- Shuts the gap that a row of tape feeders leaves in front of a camera, so that nobody reaches the moving head under a light curtain.
- Datum: the front edge of the feeder bank's flat top, midway between the two feeders beside the gap.
- Feeders: 14.5 mm wide, centred 56 mm to each side, rising 82 mm above the bank. They slide in and out past this part.
- Light curtain: lowest ray 88 mm above the bank, 60 mm in front of its edge.
- Camera housing: starts 146 mm behind the edge.
- No opening may exceed 20 mm.
- The operator must see the feeders' noses through it.
- A hand may lean on its top with 100 N, inward or outward.
- The bank is aluminium, 20 mm thick.
- 300 a year.

The barrier has to stand right under the rays, which lie 60 mm in front of the bank. So it is an L: a tail that lies on the bank and overhangs it, and an upright centred on the rays. Clear acrylic, 8 mm thick, keeps the view. It is laser-cut, bent hot over a 10 mm radius and drilled.

The upright ends 82 mm up, level with the feeders and 6 mm under the lowest ray. At 91 mm wide it leaves about 3 mm to each feeder, enough to slide past and far below the 20 mm limit.

The tail reaches 72 mm back onto the bank. Two M4 screws, 60 mm apart, hold it 24 mm behind the edge, through 5.5 mm holes that let it be centred. An outward push of 100 N pivots it on the bank's edge: 100 x 82 / 24 = 340 N, shared by two screws. At the bend, 7,800 N mm on 970 mm³ is 8 MPa; acrylic breaks near 70.

The part in build123d (millimetres):

```python
"""Camera filler. z is up and y runs back, toward the camera; the datum on the bank's edge lies at (-35, -470, 835)."""

from functools import cache
from build123d import *

UP = (0, 0, 1)
RIGHT = (1, 0, 0)
BACK = (0, 1, 0)
CUT = Mode.SUBTRACT
LOOSE = {3: 4.2, 4: 5.5, 6: 8}  # screw holes that let a piece be set, or meet a weldment


def grid(xs, ys, zs):
    """Every point that has one of the given x, y and z."""
    xs, ys, zs = (v if isinstance(v, (list, tuple)) else [v] for v in (xs, ys, zs))
    return [(x, y, z) for x in xs for y in ys for z in zs]


def both(half, middle=0):
    return middle - half, middle + half


def row(count, pitch, middle=0):
    return [middle + (i - (count - 1) / 2) * pitch for i in range(count)]


FACE = 550
TOP = 1325
MID = -35  # the working middle
RECESS = 335
OPENING = 365
FLARE = (858, 908)  # the opening widens between these heights
PLATE = 12
BED_Z, SHIM = (795, 815), 1
FRAME_TOP = BED_Z[0] - SHIM - PLATE
BANK_Z = 835
SLOT_PITCH, SLOT, SLOT_DEEP = 19, 15, 2
FRONT_SLOTS = [x for middle in both(170, MID) for x in row(13, SLOT_PITCH, middle)]
FEEDER_HIGH = 84
GUARD_GAP = 3
HOT_BEND = 10
GUARD_CORNER = 3
FEEDER_TOP, BESIDE_SLOT = BANK_Z - SLOT_DEEP + FEEDER_HIGH, SLOT / 2 + GUARD_GAP
CURTAIN_Y = 20 - FACE
FILLER_T = 8
FILLER_TAIL = 398
FILLER_SCREW_Y = (410, 446)


def facing(points, way=UP, lift=0):
    """Places at the points whose z looks along way, lifted along it; on a wall their y is up."""
    across = Vector(RIGHT) if way[2] else Vector(UP).cross(Vector(way))
    return [Location(Plane(Vector(p) + Vector(way) * lift, across, way)) for p in points]


def sketch(plane, corners):
    """A closed outline through corners (u, v) or (u, v, radius)."""
    with BuildSketch(plane) as s:
        Polygon(*[c[:2] for c in corners], align=None)
        for u, v, radius in (c for c in corners if len(c) > 2 and c[2]):
            fillet(s.vertices().sort_by_distance((u, v, 0))[0], radius)
    return s.sketch


def symmetric(corners):
    """An outline from its right half."""
    return [*corners, *[(-u, *rest) for u, *rest in reversed(corners)]]


def prism(axis, corners, span, mode=Mode.ADD):
    """An outline in (y, z), (x, z) or (x, y), extruded along axis "x", "y" or "z", or along a plane's normal, over span."""
    if isinstance(axis, Plane):
        plane, way = axis.offset(min(span)), axis.z_dir
    else:
        plane, way = {"x": (Plane.YZ.offset(min(span)), RIGHT), "y": (Plane.XZ.offset(-min(span)), BACK), "z": (Plane.XY.offset(min(span)), UP)}[axis]
    extrude(sketch(plane, corners), abs(span[1] - span[0]), dir=way, mode=mode)


def rod(points, way, d, span, mode=Mode.ADD):
    """Cylinders at the points, over span along way."""
    with Locations(*facing(points, way, min(span))):
        Cylinder(d / 2, abs(span[1] - span[0]), align=(Align.CENTER, Align.CENTER, Align.MIN), mode=mode)


def folded(axis, path, t, span, mode=Mode.ADD):
    """Sheet of thickness t to the left of a path, bent at each corner to its inside radius (t if none is given), and as wide as span."""
    ways = [(Vector(*b[:2]) - Vector(*a[:2])).normalized() for a, b in zip(path, path[1:])]
    near, far = [], []
    for k, corner in enumerate(path):
        before, after = ways[max(k - 1, 0)], ways[min(k, len(ways) - 1)]
        out = Vector(*corner[:2]) + Vector(UP).cross(before + after) * (t / (1 + before.dot(after)))
        turn, r = before.cross(after).Z, corner[2] if len(corner) > 2 else t
        near.append((*corner[:2], turn and r + t * (turn > 0)))
        far.append((out.X, out.Y, turn and r + t * (turn < 0)))
    prism(axis, near + far[::-1], span, mode)


def between_cheeks():
    """Trims wider guards to the sides of the machine's opening; this one lies well inside them and loses nothing."""
    foot, top = RECESS - GUARD_GAP, OPENING - GUARD_GAP
    outline = symmetric([(foot, FRAME_TOP), (foot, FLARE[0], HOT_BEND), (top, FLARE[1], HOT_BEND), (top, TOP)])
    prism("y", [(MID + x, *rest) for x, *rest in outline], both(FACE), Mode.INTERSECT)


def filler(xs, screw_holes):
    """Shuts a gap beside the front feeders, from the bank up to the light curtain."""
    y = CURTAIN_Y - FILLER_T / 2
    folded("x", [(y, FEEDER_TOP), (y, BANK_Z, HOT_BEND), (-FILLER_TAIL, BANK_Z)], FILLER_T, xs)
    between_cheeks()
    fillet(edges().filter_by(Axis.Y).group_by(Axis.Z)[-1], GUARD_CORNER)
    rod(screw_holes, UP, LOOSE[4], (0, FILLER_T), CUT)


@cache
def make_camera_filler():
    with BuildPart() as p:
        filler((FRONT_SLOTS[12] + BESIDE_SLOT, FRONT_SLOTS[13] - BESIDE_SLOT), CAMERA_FILLER_HOLES)
    return p.part


CAMERA_FILLER_HOLES = grid(both(30, MID), -FILLER_SCREW_Y[1], BANK_Z)

result = make_camera_filler()
```
